An espresso machine's pump sends pulses into its pressure gauge, and the pointer would flutter. We want a small plug in the gauge's inlet that lets pressure through slowly.

The inlet is a brass bore of 3.2 mm. It ends at a step down to 3.0 mm, which is the datum. The 3.2 mm bore runs 4.1 mm back from that step, then opens into the 60 degree cone where the pipe's nipple seals; keep out of the cone. Pressure is 15 bar in use and 18.8 bar in overload, in drinking water up to 60 °C. The plug must stay put when pressure drops suddenly. Two go in each gauge, so 40,000 a year.

The damping comes from one 0.4 mm hole. Drilled through the plug's full 3 mm, it would be 7.5 diameters deep and hard on the drill. A cup of 1.6 mm, 1.5 mm deep, is therefore sunk in the inlet end, which leaves only about 1 mm of fine hole.

The plug is turned from CW617N brass, a drinking-water grade, on an automatic lathe. Its diameter is 3.22 mm, a press fit of 0.02 mm in the bore. The leading end is chamfered so that it starts straight. Inlet pressure pushes it towards the step, whose edge catches the chamfer. A sudden drop can push it back with at most 1.88 N/mm² x 8.0 mm² = 15 N, which the press fit has to hold; that is to be tested. Smooth, the plug can't be relied on to hold: in a bore reamed to H8, up to 3.218 mm, a plug turned to 3.22 ± 0.01 mm can be 0.008 mm loose. So the last 1.5 mm at the inlet end has a straight knurl of 0.5 mm pitch, raised to 3.3 mm, to grip the bore; that is still 0.08 mm over the widest one. Its ridges start on a slope, so that they press in and don't shave the bore. The land ahead of it stays plain, to seal; even 0.008 mm loose, it lets little past beside the 0.4 mm hole. At 3 mm long it ends 1.1 mm short of the nipple's cone.

CAD program (CadQuery, mm):

```python
"""Restrictor."""

from math import radians, tan
import cadquery as cq

PLUG_SEAT_D = 3.2
PLUG_L, PLUG_GRIP, ORIFICE_D, PLUG_CUP_D, PLUG_CUP_L = 3, 0.02, 0.4, 1.6, 1.5
PLUG_KNURL, KNURL_D, KNURL_TEETH, KNURL_DEEP = 1.5, 3.3, 20, 0.14  # the knurled length holds the plug, its plain land seals
CHAMFER = 0.15


def turned(*profile):
    """The half section through (diameter, z) corners, to be revolved about z."""
    return cq.Workplane("XZ").polyline([(d / 2, z) for d, z in profile]).close()


def drilled(d, start, end):
    """Corners of a drilled hole that ends in the drill's 118 degree point."""
    return [(d, start), (d, end), (0, end + (1 if end > start else -1) * d / 2 / tan(radians(59)))]


d, knurl_z = PLUG_SEAT_D + PLUG_GRIP, PLUG_KNURL - PLUG_L
# the knurl's 90 degree grooves
grooves = (
    cq.Workplane("XY", origin=(0, 0, -PLUG_L))
    .polarArray(KNURL_D / 2, 180 / KNURL_TEETH, 360, KNURL_TEETH)
    .polygon(4, 2 * KNURL_DEEP)
    .extrude(PLUG_KNURL)
)
plug = (
    turned((0, 0), (d - 2 * CHAMFER, 0), (d, -2 * CHAMFER), (d, knurl_z), (KNURL_D, knurl_z - CHAMFER), (KNURL_D, -PLUG_L),
           *drilled(PLUG_CUP_D, -PLUG_L, PLUG_CUP_L - PLUG_L))
    .revolve(360, (0, 0, 0), (0, 1, 0))
    .faces(">Z")
    .workplane(origin=(0, 0, 0))
    .hole(ORIFICE_D)
    .cut(grooves)
)

result = plug
```
